A robot's wrist block swings between two cheeks of the forearm. The front one holds the drive; this removable one holds the far end of the axis.

Datum: the wrist's centre; y back along the swing axis, z up the forearm, in mm.

- Bearing 4 x 9 x 4 on the axis. Its face is level with this part's inner face at y = 17.2. The 4 mm pin in it ends at y = 22.4.
- The wrist block reaches y = 16.5.
- The grip hangs on one side of that block, left or right by the arm, and swings past this part. At its stops (48° of swing, 73° of tilt) its bracket comes to 10.4 from the middle at y = 22 and z = 20, and to 9.3 at y = 24.5 and z = 21.
- Forearm seat: also at y = 17.2, from about z = 36 to a ledge at 56.3. M2.5 threads at (±6, 50), for screws 8 long that need 3.7 of thread; holes for 3 x 8 dowels at (±8.4, 41), half their length deep.
- A 1.7 lead comes down in the forearm, out through a slot in the seat (10.8 wide, from the seat's lower edge up to z = 44), and loops beside the axis. It must be hidden and free to move.
- Load: 3 N m by hand at the wrist, which is 54 N sideways at the bearing.
- 60 a year, the same for both arms.

Sideways force at the bearing tries to turn the cheek on its seat: 54 × 41 = 2.2 N m about the dowels. They are 16.8 mm apart and take 130 N each, so the screws only clamp.

The piece is a shallow dish, 7.3 mm deep and open toward the wrist. The lead's loop lies in it, with 4.8 mm of depth. Outside there is a 2.5 mm floor, round it a 1.6 mm wall. At the narrowest place, 19 mm wide and rounded by 2.5 mm at the outer edge so that the grip's bracket passes, the load bends it with about 6 MPa, little for PA12.

I print it in nylon powder, flat, with the seat up. The bearing's seat and the dowels' holes are then machined in one set-up, because their distance sets the axis. The seat is 0.08 mm tight, with a shoulder that touches the outer ring only.

Above z = 44 the piece is solid, and the screws' heads are sunk to leave 4.3 mm under them.

The part in CadQuery (millimetres):

```python
"""Rear cheek. Holds the wrist's idler bearing, and hides the lead's loop. Two dowels take its side load."""

import math
import cadquery as cq

WALL = 1.6
TIGHT, UNDER = 0.08, 0.05  # on the diameter, in nylon: of a bearing's bored seat, and of a pressed pin's drilled hole
CLEARANCE = {2: 2.4, 2.5: 2.9, 3: 3.4, 4: 4.5, 5: 5.5}
COUNTERBORE = {2: 4.3, 2.5: 5.2, 3: 6.5}
CHEEK_DOWEL = (3, 8)
B684_OUTSIDE, B684_WIDTH = 9, 4
REAR_CHEEK = (17.2, 24.5)
REAR_CHEEK_TOP = (56, 44)
CHEEK_WAIST = (9.5, 28)
CARRIER_R = 16.5

inner, outer = REAR_CHEEK


def both(x, y):
    return [(-x, y), (x, y)]


def turned(corners):
    """Corners (radius, y), revolved about the y axis."""
    return cq.Workplane("XY").polyline(corners).close().revolve(360, (0, 0, 0), (0, 1, 0))


def rods(d, length, spots):
    """Round bosses that rise from the inner face."""
    return cq.Workplane("XZ", origin=(0, inner, 0)).pushPoints(spots).circle(d / 2).extrude(-length)


def upright_edges(body, x, z):
    """The pair of edges along y at (-x, z) and (x, z)."""
    box = cq.selectors.BoxSelector((-x - 0.1, inner - 1, z - 0.1), (x + 0.1, outer + 1, z + 0.1))
    return body.edges("|Y").edges(box)


def shape(inset, top, depth):
    waist = CHEEK_WAIST[0] - inset
    half = [(waist, 0), (waist, CHEEK_WAIST[1]), (12 - inset, 37), (11.5 - inset, top)]
    plane = cq.Workplane("XZ", origin=(0, inner, 0))
    body = plane.polyline(half + [(-x, z) for x, z in reversed(half)]).close().extrude(-depth)
    for (x, z), r in zip(half[1:], (20, 10, 4)):
        body = upright_edges(body, x, z).fillet(r)

    radius = CARRIER_R - inset
    body = body.union(cq.Workplane("XZ", origin=(0, inner, 0)).circle(radius).extrude(-depth))
    return upright_edges(body, waist, math.sqrt(radius**2 - waist**2)).fillet(4 + inset)


part = shape(0, REAR_CHEEK_TOP[0], outer - inner).faces(">Y").edges().fillet(2.5)
part = part.cut(shape(WALL, REAR_CHEEK_TOP[1], outer - 2.5 - inner))

dowels = both(8.4, 41)
part = part.union(rods(B684_OUTSIDE + 4, outer - inner - 2, [(0, 0)]))
part = part.union(rods(6, outer - inner - 2, dowels))

# Dowel holes, with a lead-in
r = (CHEEK_DOWEL[0] - UNDER) / 2
floor = inner + CHEEK_DOWEL[1] / 2
dowel_hole = turned([(0, inner), (r + 0.3, inner), (r, inner + 0.3), (r, floor), (0, floor)])
for x, z in dowels:
    part = part.cut(dowel_hole.translate((x, 0, z)))

# A tight bearing seat, with a lead-in and a shoulder that meets the outer ring only
r = (B684_OUTSIDE - TIGHT) / 2
shoulder = (B684_OUTSIDE - 1.4) / 2
floor = inner + B684_WIDTH
part = part.cut(
    turned(
        [
            (0, inner),
            (r + 0.4, inner),
            (r, inner + 0.4),
            (r, floor),
            (shoulder, floor),
            (shoulder, floor + 1.7),
            (0, floor + 1.7),
        ]
    )
)

# Clearance holes, with counterbores
r, head = CLEARANCE[2.5] / 2, COUNTERBORE[2.5] / 2
seat = inner + 4.3
bolt_hole = turned([(0, inner - 0.2), (r, inner - 0.2), (r, seat), (head, seat), (head, seat + 5), (0, seat + 5)])
for x, z in both(6, 50):
    part = part.cut(bolt_hole.translate((x, 0, z)))

result = part
```
